This is the first gear on a small 3 V motor in a toy car. Distances are along the shaft from the motor's face.

- Shaft: 2 mm steel, ending at 9.4. Its last 4.2 mm has a straight knurl, 2.04 mm over the crests.
- It drives a crown gear with 24 teeth, module 0.5, 20°, whose axis crosses the shaft's at 14.25. The crown's teeth lie 5.7 to 6.45 mm from that axis, and their roots 2.8 mm from the shaft's axis. Ratio 3 to 1.
- The crown's hub, 4 mm across, stands in front of the shaft's end.
- On the opposite side another gear passes 3.15 mm from the shaft's axis.
- 1 mN m at stall, 5,300 rpm free. It must still grip when the motor is hot.
- It has to go on to the same depth every time, without a gauge.
- 200,000 a year.

Three to one on 24 teeth means 8 teeth. That few would be undercut and thin at the root, so they are shifted by 0.5 and shortened to an addendum of 0.8. The tip diameter becomes 5.3 mm, which clears the crown's roots by 0.15 mm and the gear opposite by 0.5 mm. The wall between tooth root and bore is 0.57 mm.

It is moulded in acetal, which is tough enough to be pressed over a knurl. The bore is 1.97 ± 0.035 mm, so the crests bite by 0.035 to 0.105 mm on the diameter and there is still a grip in the widest bore. The torque asks for only 1 N at the shaft's surface.

The bore is blind, 4.2 mm deep in a 5 mm gear. The pinion is pressed on until its closed end meets the shaft, and that sets the depth. Its end then stands 2 mm clear of the crown's hub. A chamfer at the mouth starts it straight.

The model, in CadQuery:

```python
"""Motor pinion. z = 0 is its open end, 5.2 mm from the motor's face when fitted; z runs away from the motor."""

import math
import cadquery as cq

SMALL_EDGE = 0.3  # lead-ins and broken edges
MODULE = 0.5
PRESSURE = 20
DEDENDUM = 1.4
THINNING = 0.05
MOTOR_PINION = (8, 0.5, 0.8)
PINION_L = 5
PINION_GRIP = 4.2
PINION_BORE = 1.97


def polar(r, degrees):
    return r * math.cos(math.radians(degrees)), r * math.sin(math.radians(degrees))


def half_tooth(gear, r):
    """Half the angle, in degrees, that an involute tooth takes up at this radius."""
    teeth, shift, _ = gear
    alpha = math.radians(PRESSURE)
    there = math.acos(min(1, MODULE * teeth / 2 * math.cos(alpha) / r))
    at_pitch = (math.pi / 2 + 2 * shift * math.tan(alpha) - THINNING / MODULE) / teeth
    return math.degrees(at_pitch + math.tan(alpha) - alpha - math.tan(there) + there)


def tip_radius(gear):
    teeth, shift, addendum = gear
    return MODULE * (teeth / 2 + shift + addendum)


def spur(gear, low, high):
    """An involute spur gear between two heights, with a tooth on +x."""
    teeth, shift, _ = gear
    root, tip = MODULE * (teeth / 2 - DEDENDUM + shift), tip_radius(gear)
    start = max(root, MODULE * teeth / 2 * math.cos(math.radians(PRESSURE)))
    radii, foot = [start + (tip - start) * k for k in (0, 0.12, 0.35, 0.65, 1)], half_tooth(gear, start)
    wheel = cq.Workplane("XY", origin=(0, 0, low)).moveTo(*polar(root, -foot))
    for k in range(teeth):
        middle = 360 * k / teeth
        rising = [polar(r, middle - half_tooth(gear, r)) for r in radii]
        falling = [polar(r, middle + half_tooth(gear, r)) for r in reversed(radii)]
        if start > root:
            wheel = wheel.lineTo(*rising[0])
        wheel = (
            wheel.spline(rising[1:], includeCurrent=True)
            .threePointArc(polar(tip, middle), falling[0])
            .spline(falling[1:], includeCurrent=True)
        )
        if start > root:
            wheel = wheel.lineTo(*polar(root, middle + foot))
        wheel = wheel.threePointArc(
            polar(root, middle + 180 / teeth), polar(root, middle + 360 / teeth - foot)
        )
    return wheel.close().extrude(high - low)


bore = cq.Workplane("XY").circle(PINION_BORE / 2).extrude(PINION_GRIP)

result = (
    spur(MOTOR_PINION, 0, PINION_L)
    .cut(bore)
    .faces("<Z")
    .edges(cq.selectors.NearestToPointSelector((0, 0, 0)))
    .chamfer(SMALL_EDGE)
)
```
